One small gearmotor opens two shutter leaves through two links. The crank between them also tells the controller where the shutter stands.

Seen from the front with the shutter closed; angles anticlockwise from the right, mm.
- Motor shaft: 8 diameter, 15 long, pointing forward; its last 12 have a flat, which faces 25°.
- Links: run on the crank's front face on shoulder screws, M4 × 4, at 20 radius, at −65° and 76.3°.
- Sensor: fixed behind the crank; its nuts reach 10 ahead of the motor's face. It reads a 6 × 3 magnet at 20 radius and 205°.
- Travel: 50° clockwise in 0.2 s.
- Torque: 1 N m, 1.8 N m at the limit.
- Damp air above a food outlet.
- 1,500 a year.

Two pins and a magnet on one radius fit a plain disc, and a disc comes off the lathe in one go. I use stainless 303, which cuts well and does not rust in damp air.

The disc is 52 mm across, which leaves 4 mm outside each threaded hole, and 4 mm thick to take the whole M4 thread. At the ends of travel a link's lever is 18 mm, so at the limit it can pull 1.8 / 0.018 = 100 N, little for that screw. A 22 mm hub makes the crank 12 mm long, the full length of the shaft's flat. An M4 set screw through the hub bears on that flat and so fixes the angle.

The holes are drilled in a jig, because the angle between the pins decides whether both leaves shut together. A 6.1 mm hole takes the magnet in glue. The disc's rear face stands 1 mm clear of the sensor's nuts.

The model, in CadQuery:

```python
"""Shutter crank. The origin is the middle of its front face; Z points back to the motor and Y down, so the brief's angles count negative here."""

import math
import cadquery as cq

PIVOT_X = 64
SHUTTER_OPEN = 50
CRANK_STEPS = [(52, 4), (22, 8)]
CRANK_BORE = 8
MAGNET_HOLE = 6.1
CRANK_R = 20
WORM_TURN = 25
MAGNET_TURN = 205
CRANK_TURNS = (-90 + SHUTTER_OPEN / 2, math.degrees(math.acos(2 * CRANK_R / PIVOT_X)) + SHUTTER_OPEN / 2)


def polar(radius, degrees):
    return radius * math.cos(math.radians(degrees)), radius * math.sin(math.radians(degrees))


def holes(places, d, depth):
    """Round cutters standing on the front face."""
    return cq.Workplane("XY").pushPoints(places).circle(d / 2).extrude(depth)


(disc_d, disc_length), (hub_d, hub_length) = CRANK_STEPS

disc = cq.Workplane("XY").circle(disc_d / 2).extrude(disc_length).faces("<Z").edges().chamfer(0.5)
hub = (
    cq.Workplane("XY", origin=(0, 0, disc_length))
    .circle(hub_d / 2)
    .extrude(hub_length)
    .faces(">Z")
    .edges()
    .chamfer(0.5)
)

# The hub's screw hole runs from the bore out through one side.
hub_side = (
    cq.Workplane("YZ", origin=(0, 0, disc_length + hub_length / 2))
    .circle(4 / 2)
    .extrude(hub_d)
    .rotate((0, 0, 0), (0, 0, 1), -WORM_TURN)
)

crank = (
    disc.union(hub)
    .cut(holes([(0, 0)], CRANK_BORE, disc_length + hub_length))
    .cut(holes([polar(CRANK_R, -a) for a in CRANK_TURNS], 4, disc_length))
    .cut(holes([polar(CRANK_R, -MAGNET_TURN)], MAGNET_HOLE, disc_length))
    .cut(hub_side)
)

result = crank
```
